A powered knee joint ends its travel when two lugs reach the ends of two curved tracks. Each of the four track ends needs a cushion, so ten exoskeletons a year, with two knees each, take 80.

- The track is 10 mm wide and 5 mm deep, and ends in a full round of 5 mm radius.
- The lug's flat face is 9 mm wide and reaches 4.6 mm into the track. It must come to rest on the centre line of that round.
- A moving plate covers the track, 0.4 mm above its edge.
- At worst 48 N m acts at a radius of 39.6 mm, shared by two cushions.
- The stop angle must hardly shift under load.
- Grease, sweat and rain may get in.

Each cushion takes 48 / (2 x 0.0396) = 606 N. On the lug's 9 x 4.6 mm that is 15 MPa, too much for a free block of rubber, which would bulge out and tear.

The pad therefore fills the whole end of the track: a half disc of 5 mm radius, 5 mm thick, with its flat side on the centre line. Floor, round wall and cover hold the rubber in, though not tightly. The 0.4 mm under the cover leaves 16 mm³ free, so the lug sinks about 0.4 mm, or 0.55 degrees, before the pad has filled it. From then on the rubber can only press into the slits: 0.5 mm at each side of the lug, 0.4 mm below it, and 0.4 mm between the top of the round wall and the cover. All are wide for 15 MPa. How far the stop angle shifts at full torque is to be measured, and so is whether the slits nibble the pad's edges. Only the two corners beside the lug are rounded, by 0.5 mm.

NBR stands grease, and at 90 Shore A it is hard enough to work as a stop while still taking the click out of the contact. The outline is flat, so pads are cut from 5 mm sheet and bonded in. One shape serves all four ends.

The part in build123d (millimetres):

```python
"""Stop pad."""

from functools import cache
from build123d import *

TRACK_W = 10
STOP_PAD_T = 5


def outline(*corners):
    """A face through corners (x, y) or (x, y, radius)."""
    face = Face(Wire.make_polygon([c[:2] for c in corners]))
    for c in corners:
        if len(c) > 2 and c[2]:
            face = face.fillet_2d(c[2], [face.vertices().sort_by_distance(c[:2])[0]])
    return face if face.normal_at().Z > 0 else -face


def oblong(x0, x1, y0, y1, r=0):
    return outline((x0, y0, r), (x1, y0, r), (x1, y1, r), (x0, y1, r))


def disc(d, at=(0, 0)):
    return Face(Wire.make_circle(d / 2, Plane((*at, 0))))


def blended(shape, r, *corners):
    """The face with its corners nearest to these points rounded."""
    face = shape.face()
    for at in corners:
        face = face.fillet_2d(r, [face.vertices().sort_by_distance(at)[0]])
    return face


def slab(shape, z0, z1, mode=Mode.ADD, on=Plane.XY):
    extrude([on.offset(z0) * face for face in shape.faces()], amount=z1 - z0, dir=on.z_dir, mode=mode)


@cache
def make_stop_pad():
    """Hard rubber of 90 Shore A that fills a track's round end. Two share the peak torque, with 15 MPa, shut in but for 0.4 under the cover and the slits round the lug. The motor's driver fades its torque out over the last 5 degrees before the stop."""
    half = TRACK_W / 2
    with BuildPart() as pad:
        slab(blended(disc(TRACK_W) & oblong(-TRACK_W, TRACK_W, 0, TRACK_W), 0.5, (half, 0), (-half, 0)), 0, STOP_PAD_T)
    return pad.part


result = make_stop_pad()
```
